The cover protects a small racing quadcopter's electronics and holds its camera. Datum: the centre between the rotors, heights from the seat plane, nose toward -y.

- Three posts end at the seat plane, at (±18.4, 0) and (0, -22.3), and take 1.4 mm screws.
- A 0.8 mm circuit board lies on the same plane and reaches 20.6 mm out to both sides. It gets warm.
- The camera is 14 mm wide, with M2 threads in its sides, on an axis at y = -5.4, height 14.9. Its 12 mm lens barrel reaches 8.6 mm ahead. It tilts from level to 33 degrees up and must stay where it is set.
- A 1.1 mm coax, already fitted, leaves aft at height 2.7.
- Wires pass under both sides.

The aircraft often lands upside down: allow 30 N sideways, 30 mm up. Height limit: 41 mm. 5,000 a year, in team colours.

It needs toughness, a thin wall and a surface that takes paint, so I mould it in PC-ABS, 1 mm thick.

The hull is faceted, with tabs at nose and sides for the screws; the side tabs are recessed over the board. Two pads inside the cheeks stand 0.02 mm off the camera. M2 screws in outside wells draw them in and clamp it at any angle. A shroud surrounds the lens and stays at least 0.35 mm ahead of it through the whole tilt.

A 2.6 mm fin is the highest point and meets the floor first. At its root 30 N gives about 10 MPa; at the side screws the pull is about 30 x 30 / 36.8 = 24 N.

Six vents let out heat. The coax lies in a trough at the tail, and a 1.5 mm slot from there to the rim lets the cover be lowered over it. Notches in the rim pass the wires.

The hollow draws downward; slides form the vents, the camera screws' wells, the shroud and the trough.

The model, in CadQuery:

```python
"""Canopy. The seat plane is at z = 18.6."""

import math
import cadquery as cq

BOARD_PITCH = 26  # whoop board pattern, turned by 45 degrees
POST_AT = BOARD_PITCH / math.sqrt(2)
NOSE_POST_AT = 22.3
SCREW_POSTS = [(POST_AT, 0), (-POST_AT, 0), (0, -NOSE_POST_AT), (0, POST_AT)]
DRAFT = 1
RIM_Z = 18.6  # the canopy's lower edge, and the video board's underside
WALL, TAB_TOP = 1, 20.4
ROOF = ((0, 0, 42.3), (0, 0, 1))
FOREHEAD = ((0, -4.9, 42.3), (0, -1, 1))
CHIN = ((0, -19.3, TAB_TOP), (0, -1, 0.27))
BACK = ((0, 3.9, 42.3), (0, 0.85, 1))
TAIL = ((0, 21.9, RIM_Z), (0, 1, 0.08))
WING_TOP = ((7.6, 0, 42.2), (1, 0.12, 0.65))
WING_END = ((18.1, 0, TAB_TOP), (1, 0, 0.04))
CHEEK = ((4.8, -19.3, TAB_TOP), (1, -0.74, 0.27))
WING_FRONT = ((17.9, -5.3, 20.7), (0.47, -1, 0.15))
WING_REAR = ((18.1, 4.2, TAB_TOP), (0.33, 1, 0.16))
FLANK = ((7.5, 9.1, 34.8), (1, 0.38, 0.16))
TAB_FACE = ((0, 0, TAB_TOP), (0, 0, 1))
TAB_END = ((23.3, 0, RIM_Z), (1, 0, 0.1))
NOSE_END = ((0, -24.4, RIM_Z), (0, -1, 0.1))
CROWN = [ROOF, FOREHEAD, BACK, WING_TOP]
FUSELAGE, WINGS = CROWN + [CHIN, CHEEK, FLANK, TAIL], CROWN + [WING_FRONT, WING_REAR, WING_END]
FACET_ROUND, EDGE_ROUND, ROOT_BLEND = 0.7, 0.4, 0.5
INNER_ROUND = WALL / 2  # where pads and wells meet the wall, and in the tabs' recesses
SHROUD_FACE, SHROUD_TILT = (0, -15.3, 36.2), 15
SHROUD_OUTSIDE, SHROUD_BORE, SHROUD_DEPTH, SHROUD_BORE_DEPTH = (17.2, 19.2), (14, 16.4), 14, 8
SHROUD_RUN_OUT = 1.5  # behind the lens, the bore runs on as far as the hollow's roof
FIN_T = 2.6
FIN_FLANK = ((FIN_T / 2, 0, 46), (1, 0, 0.02))
FIN = [(-12.5, 45), (-11.9, 46.9), (-4.4, 44.4), (-1.8, 44.6), (1.4, 52.7), (11.4, 45.6), (16.6, 30.9), (3.8, 41.6), (-4.9, 41.6)]
VENT_W, VENT_FROM, VENT_BEVEL = 2.2, 3.5, (0.5, 0.3)  # the bevel's width and depth
VENTS = [[(-16, 25.4), (-9.7, 25.4)], [(10.2, 33.7), (14.5, 30.1)], [(12.4, 26.6), (16.9, 22.8)]]
FRONT_NOTCH = [(-12.9, RIM_Z), (-10.8, 21.5), (-7.4, 21.5), (-6.6, RIM_Z)]
REAR_NOTCH = [(5.4, RIM_Z), (6, 21.3), (13, 21.3), (15.4, RIM_Z)]
SCREW_WELL_D, TAB_HOLE = 5, 1.6
TROUGH_Z, TROUGH_D, TROUGH_BORE, TROUGH_END, TROUGH_HOOD = 22.6, 7.2, 5.1, 27, 22.8
COAX_SLOT_W = 1.5  # under the coax, from the trough down to the rim, so that the canopy is lowered over it
TIE_SLOT_Y, TIE_SLOT, TIE_LUG = 18.1, (3.6, 1.4), (3.6, 1.2, 30.4)
PIVOT = (0, -5.4, 33.5)
PIVOT_HOLE, PIVOT_WELL_D, PIVOT_WELL_FLOOR, PIVOT_PAD_W, PIVOT_PAD_ROUND = 2.1, 4.8, 9.3, 6.8, 0.3
CAMERA_W = 14
FAR = 80


def outside(point, normal, offset=0.0):
    """A block that covers everything on the outer side of a facet."""
    facet = cq.Workplane(cq.Plane(point, None, normal)).workplane(offset=offset)
    return facet.rect(4 * FAR, 4 * FAR).extrude(2 * FAR)


def new_edges(body, *parts):
    """The edges of this body that lie on no edge of the parts it was made from."""
    old = cq.Compound.makeCompound([e for part in parts for e in part.edges().vals()])
    return body.edges().filter(lambda e: cq.Vertex.makeVertex(*e.positionAt(0.5).toTuple()).distance(old) > 1e-3)


def inside(facets, inset=0.0, rounded=0.0):
    """The solid that lies inside these facets and their mirror images, from a little below the rim."""
    hull = cq.Workplane(origin=(0, 0, RIM_Z - 1)).box(FAR, FAR, 40, centered=(True, True, False))
    for (x, y, z), (nx, ny, nz) in facets:
        for side in (1, -1) if nx else (1,):
            hull = hull.cut(outside((side * x, y, z), (side * nx, ny, nz), -inset - rounded))
    if rounded:
        shells = hull.solids().val().shell([], rounded).Shells()
        outer = max(shells, key=lambda shell: shell.Area())
        hull = cq.Workplane(obj=cq.Solid.makeSolid(outer))
    return hull


def canopy_hull():
    """Fuselage and wings as one faceted solid."""
    return inside(FUSELAGE, rounded=FACET_ROUND).union(inside(WINGS, rounded=FACET_ROUND))


def shroud_plane():
    """The shroud's front face; its normal looks forward and up."""
    tilt = math.radians(SHROUD_TILT)
    return cq.Plane(SHROUD_FACE, (1, 0, 0), (0, -math.cos(tilt), math.sin(tilt)))


def wire_notches():
    """Wire ways in the canopy's lower edge."""
    front, rear = [
        cq.Workplane("YZ", origin=(6, 0, 0))
        .polyline([(arch[0][0], RIM_Z - 1), *arch, (arch[-1][0], RIM_Z - 1)])
        .close()
        .extrude(10)
        .edges("|X and >Z")
        .fillet(0.8)
        for arch in (FRONT_NOTCH, REAR_NOTCH)
    ]
    return front.union(rear).mirror("YZ", union=True)


def pivot_pads():
    """The two pads between which the camera is clamped"""
    r, draft = PIVOT_PAD_W / 2, math.radians(DRAFT)
    x, y = r * math.cos(draft), -r * math.sin(draft)
    top_x, top_y = x + 14 * math.sin(draft), y + 14 * math.cos(draft)
    return (
        cq.Workplane(cq.Plane((CAMERA_W / 2 + 0.02, *PIVOT[1:]), (0, 1, 0), (1, 0, 0.01)))
        .moveTo(-x, y)
        .threePointArc((0, -r), (x, y))
        .lineTo(top_x, top_y)
        .lineTo(-top_x, top_y)
        .close()
        .extrude(10)
        .faces("<X")
        .edges("not >Z")
        .fillet(PIVOT_PAD_ROUND)
        .mirror("YZ", union=True)
    )


def well_walls():
    """The walls behind the two screw wells"""
    return (
        cq.Workplane(origin=(0, 0, RIM_Z - 2))
        .pushPoints(SCREW_POSTS[:2])
        .circle(SCREW_WELL_D / 2 + WALL)
        .extrude(15, taper=-DRAFT)
    )


def hollow(facets, *bosses):
    """The room inside these facets, with round corners, and with the bosses blended into its walls."""
    room = inside(facets, WALL, FACET_ROUND)
    for boss in bosses:
        edges = new_edges(room.cut(boss), room, boss)
        room = edges.filter(lambda e: e.BoundingBox().zmax > RIM_Z).fillet(INNER_ROUND)
    return room


def canopy_room():
    """The canopy's hollow, with recesses in the side tabs for the video board's arms"""
    return (
        hollow(FUSELAGE, pivot_pads())
        .union(hollow(WINGS, pivot_pads(), well_walls()))
        .union(inside([WING_FRONT, WING_REAR, TAB_END, TAB_FACE], WALL, INNER_ROUND))
        .union(wire_notches())
    )


def vent(ends, grow=0.0, reach=11):
    """The way of one of the left side's vents, straight outward."""
    a, b = ends
    width = VENT_W + 2 * grow
    angle = math.degrees(math.atan2(b[1] - a[1], b[0] - a[0]))
    return (
        cq.Workplane("YZ", origin=(VENT_FROM, 0, 0))
        .pushPoints([((a[0] + b[0]) / 2, (a[1] + b[1]) / 2)])
        .slot2D(math.dist(a, b) + width, width, angle)
        .extrude(reach)
    )


def vent_bevel(ends, facet):
    wide, deep = VENT_BEVEL
    skin = cq.Workplane(cq.Plane(facet[0], None, facet[1]))
    rims = [
        skin.newObject(vent(ends, wide * share).vals()).section(deep * (share - 1)).wires().val()
        for share in (-0.1, 1.1)
    ]
    return cq.Workplane(obj=cq.Solid.makeLoft(rims))


def shroud_bore():
    (wide, tall), deep = SHROUD_BORE, SHROUD_BORE_DEPTH
    draft, sill = (deep * math.tan(math.radians(a)) for a in (DRAFT, SHROUD_TILT + DRAFT))  # its sill is level, for a slide that draws straight ahead
    inner = (tall - sill - draft, wide - 2 * draft)
    return (
        cq.Workplane(shroud_plane())
        .slot2D(tall, wide, 90)
        .workplane(offset=-deep)
        .center(0, (sill - draft) / 2)
        .slot2D(*inner, 90)
        .workplane(offset=-SHROUD_RUN_OUT)
        .slot2D(*inner, 90)
        .loft(ruled=True)
    )


def trough_bore():
    return cq.Workplane("XZ", origin=(0, TROUGH_END, TROUGH_Z)).circle(TROUGH_BORE / 2).extrude(7, taper=DRAFT)


def coax_slot():
    return (
        cq.Workplane(origin=(0, TROUGH_END + 1 - 8 / 2, TROUGH_Z - 1))
        .rect(COAX_SLOT_W, 8)
        .extrude(RIM_Z - TROUGH_Z, taper=-2 * DRAFT)
    )


def fin_outline(inset=0.0):
    """The fin's side view, extruded by FIN_T to both sides."""
    corners = [cq.Vector(-FIN_T, y, z) for y, z in FIN[::-1]]
    side = cq.Face.makeFromWires(cq.Wire.makePolygon(corners, close=True))
    side = side.fillet2D(0.8, [v for v in side.Vertices() if v.Z > 44 and v.Y > -12])
    outline = side.outerWire()
    if inset:
        outline = outline.offset2D(-inset)[0]
    return cq.Workplane("YZ").add(outline).toPending().extrude(2 * FIN_T)


def fin(body):
    """The fin, and the blend of its flanks into this body."""
    slab = inside([FIN_FLANK, ((0, FIN[1][0] + EDGE_ROUND, 0), (0, -1, 0)), ((0, TIE_SLOT_Y, 0), (0, 1, 0)), ((0, 0, TROUGH_Z), (0, 0, -1))])
    root = (
        new_edges(body.union(slab), body, slab)
        .filter(lambda e: abs(e.positionAt(0.5).x) > FIN_T / 2 - 0.1)
        .fillet(ROOT_BLEND)
        .intersect(fin_outline(EDGE_ROUND))
    )
    blade = (
        fin_outline()
        .intersect(inside([FIN_FLANK]))
        .faces("<X or >X")
        .edges()
        .filter(lambda e: max(v.Z for v in e.Vertices()) > 44)
        .fillet(EDGE_ROUND)
    )
    return blade.union(root)


def make_canopy():
    # the lens shroud blends into the hull all round
    hull = canopy_hull()
    shroud = (
        cq.Workplane(shroud_plane())
        .workplane(offset=-SHROUD_DEPTH)
        .slot2D(SHROUD_OUTSIDE[1], SHROUD_OUTSIDE[0], 90)
        .extrude(SHROUD_DEPTH + 3)
    )
    body = (
        new_edges(hull.union(shroud), hull, shroud)
        .fillet(ROOT_BLEND)
        .cut(outside(SHROUD_FACE, shroud_plane().zDir))
        .faces(cq.selectors.NearestToPointSelector(SHROUD_FACE))
        .edges()
        .fillet(EDGE_ROUND)
    )

    # guides the coax
    scoop = (
        cq.Workplane("YZ", origin=(-5, 0, 0))
        .polyline([(TROUGH_HOOD - 0.3, 30), (TROUGH_HOOD, TROUGH_Z), (30, TROUGH_Z), (30, 30)])
        .close()
        .extrude(10)
        .edges(cq.selectors.NearestToPointSelector((0, TROUGH_HOOD, TROUGH_Z)))
        .fillet(2)
    )
    trough = (
        cq.Workplane("XZ", origin=(0, TROUGH_END, TROUGH_Z))
        .circle(TROUGH_D / 2 - 0.1)
        .extrude(6.2, taper=-DRAFT)
        .cut(scoop)
    )

    pivot = cq.Workplane("YZ", origin=(PIVOT_WELL_FLOOR, *PIVOT[1:]))
    openings = (
        pivot.circle(PIVOT_WELL_D / 2)
        .extrude(9, taper=-DRAFT)
        .union(cq.Workplane(pivot.plane).circle(PIVOT_HOLE / 2).extrude(-3))
        .union(cq.Workplane(origin=(POST_AT, 0, TAB_TOP)).circle(SCREW_WELL_D / 2).extrude(12, taper=-DRAFT))
    )
    for ends, facet in zip(VENTS, (CHEEK, FLANK, FLANK)):
        openings = openings.union(vent(ends)).union(vent_bevel(ends, facet))
    openings = openings.mirror("YZ", union=True)

    # lug behind the cable-tie slot
    lug = (
        cq.Workplane(origin=(0, TIE_SLOT_Y + (TIE_SLOT[1] + TIE_LUG[1]) / 2 + 0.1, TIE_LUG[2]))
        .placeSketch(cq.Sketch().rect(*TIE_LUG[:2]).vertices().fillet(EDGE_ROUND))
        .extrude(-2.6, taper=-DRAFT)
    )
    tab_holes = (
        cq.Workplane(origin=(0, 0, RIM_Z))
        .pushPoints(SCREW_POSTS[:3])
        .circle(TAB_HOLE / 2)
        .extrude(TAB_TOP - RIM_Z)
    )
    tie_slot = cq.Workplane(origin=(0, TIE_SLOT_Y, TROUGH_Z + 4)).slot2D(*TIE_SLOT).extrude(6)

    return (
        body.union(inside([WING_FRONT, WING_REAR, TAB_FACE, TAB_END], rounded=EDGE_ROUND))
        .union(inside([CHEEK, TAB_FACE, NOSE_END, ((0, -15, 0), (0, 1, 0))], rounded=EDGE_ROUND))
        .cut(outside((0, 0, RIM_Z), (0, 0, -1)))
        .union(fin(body))
        .union(trough)
        .union(lug)
        .cut(canopy_room())
        .cut(openings)
        .cut(trough_bore())
        .cut(coax_slot())
        .cut(shroud_bore())
        .cut(tab_holes)
        .cut(tie_slot)
    )


result = make_canopy()
```
